This conductor takes 125 A from the inner end of a foil winding to a transformer's star point. Take the coil's centre as datum, x forward and z up. The former's front face is at x = 79, and the foil, 210 wide, starts on it; the winding spans z = ±106 and the coil's ends lie at ±114. Below, an earthed steel clamp fills x = 76 to 82 up to z = −135, with a toe reaching x = 126 whose top is at −199. The star bar's back face is at x = 127, from z = −171 to −146. Later layers are wound tightly over the part, and resin then covers it. 900 a year.

The foil's current must be gathered over its whole width, so the bar lies up the former for the winding's full 212 and is brazed to the foil's end. Copper, 25 x 3, carries 125/75 = 1.7 A/mm² and adds only 3 to the coil's front.

It leaves downward, so no layer has to be cut for it. The run forward lies between z = −125 and −122: 8 below the coil's end and 10 above the earthed clamp. It then turns down behind the star bar and laps its full 25 height for brazing. It ends 28 above the clamp's toe.

The shape is a flat strip with two bends, laser cut and folded at an inside radius of 3. It is tumbled, because a burr would cut the film between the turns that press on it.

The part in CadQuery (millimetres):

```python
"""Start bar.

x and z run from the coil's centre, but y from the bar's own middle, which stands 27 from that centre, toward -y."""

import cadquery as cq

SHEET = 2
CASE_H = 450
FOOT_H = 80
MID_Z = FOOT_H + CASE_H / 2
STACK = 150
WINDOW_H = 240
ANGLE_TOE = 50
LINER_T = 1
SPACER_T = 10
HEEL_X = STACK / 2 + LINER_T  # of a yoke clamp, from the core's middle
CORE_X = SHEET + SPACER_T + ANGLE_TOE + HEEL_X
PAD_T, END_MARGIN = 6, 8
TUBE_H = WINDOW_H - 2 * PAD_T
WINDING_H = TUBE_H - 2 * END_MARGIN
WEDGE_T = 2
FORMER_T = 2
BAR_W, BAR_T = 25, 3  # secondary bars
SECONDARY_AT = WEDGE_T + FORMER_T
START_Z = 180
NEUTRAL_X = 265
NEUTRAL_Z = 134

x, z, star = STACK / 2 + SECONDARY_AT + BAR_T / 2, START_Z + BAR_T / 2 - MID_Z, NEUTRAL_X - BAR_T / 2 - CORE_X
top, bottom = WINDING_H / 2, NEUTRAL_Z - MID_Z
half = BAR_T / 2

inside = cq.selectors.NearestToPointSelector((x + half, 0, z + half)) + cq.selectors.NearestToPointSelector(
    (star - half, 0, z - half)
)
outside = cq.selectors.NearestToPointSelector((x - half, 0, z - half)) + cq.selectors.NearestToPointSelector(
    (star + half, 0, z + half)
)

result = (
    cq.Workplane("XZ")
    .polyline(
        [
            (x - half, top),
            (x + half, top),
            (x + half, z + half),
            (star + half, z + half),
            (star + half, bottom),
            (star - half, bottom),
            (star - half, z - half),
            (x - half, z - half),
        ]
    )
    .close()
    .extrude(BAR_W / 2, both=True)
    .edges(inside)
    .fillet(BAR_T)
    .edges(outside)
    .fillet(2 * BAR_T)
)
```
